- Holds the lower eye of one damper between two lugs of a suspension arm, and lets it swing.
- Along the pin's axis, measured from the arm's middle plane: inner lug 10 to 13.5 mm, damper eye 13.7 to 19.3 mm, outer lug 19.5 to 23.6 mm.
- Holes: 4.2 mm in the lugs, 4.1 mm in the eye.
- A second damper is held in the same way on the other side of the middle plane, so nothing may cross that plane.
- The wheel's drive shaft, 14 mm across, turns between the two dampers with its axis in the middle plane. When the arm is fully raised, that axis passes 5 mm above the pin's; the pin must stay clear of the shaft.
- Load: 80 N across the eye, when one wheel carries the whole robot on its bump stop.
- It must come out with hand tools when a damper is changed.
- Wet grit from the wheel reaches it.
- 320 a year.

A 4 mm pin fills the holes with 0.1 mm to spare in the eye. Taken as a beam between the lugs' middles, 9.8 mm apart, 80 N gives 196 N mm, or 31 MPa. That is low for 303 stainless, which I choose because it turns well and stands wet grit without plating.

A 6.5 mm head stops on the outer lug, so the pin needs only one clip. The 3.2 mm groove for that E-clip starts at 9.1 mm, just beyond the inner lug, where the pin carries no bending. The tip ends at 7.5 mm, which leaves 15 mm between the two opposite pins for getting the clips on and off. It also clears the drive shaft: with the arm fully raised, the upper edge of the tip's 3.4 mm end face lies 5 - 1.7 = 3.3 mm below the shaft's axis and 7.5 mm beside it, so 8.2 mm away, against the shaft's radius of 7 mm. A 0.3 mm chamfer leads the pin through three holes in a row. Head, groove and chamfer all come from one turning.

The part in FreeCAD (millimetres):

```python
"""Foot pin. Its head stops on the outer lug; its groove then lies just beyond the inner one."""

import FreeCAD as App
import Part
from FreeCAD import Vector

PIN_D = 4
CLIP_D = 3.2
CLIP_GROOVE = 0.7
PIN_HEAD = (6.5, 1.2)
FOOT_LUGS = ((10, 13.5), (19.5, 23.6))
FOOT_GROOVE = FOOT_LUGS[0][0] - 0.2 - CLIP_GROOVE


def turned(points):
    """A solid of revolution about z, through (diameter, z) corners."""
    half = [(0, points[0][1]), *[(d / 2, z) for d, z in points], (0, points[-1][1])]
    corners = [Vector(r, 0, z) for r, z in half]
    section = Part.Face(Part.makePolygon(corners + corners[:1]))
    return section.revolve(Vector(0, 0, 0), Vector(0, 0, 1), 360)


low = FOOT_GROOVE - 1.6
high = FOOT_LUGS[1][1]
grooves = (FOOT_GROOVE,)
head = True

notches = [corner for z in grooves for corner in ((PIN_D, z), (CLIP_D, z), (CLIP_D, z + CLIP_GROOVE), (PIN_D, z + CLIP_GROOVE))]
top = [(PIN_D, high), (PIN_HEAD[0], high), (PIN_HEAD[0], high + PIN_HEAD[1])] if head else [(PIN_D, high - 0.3), (PIN_D - 0.6, high)]
pin = turned([(PIN_D - 0.6, low), (PIN_D, low + 0.3), *notches, *top])

result = pin
Part.show(result)
```
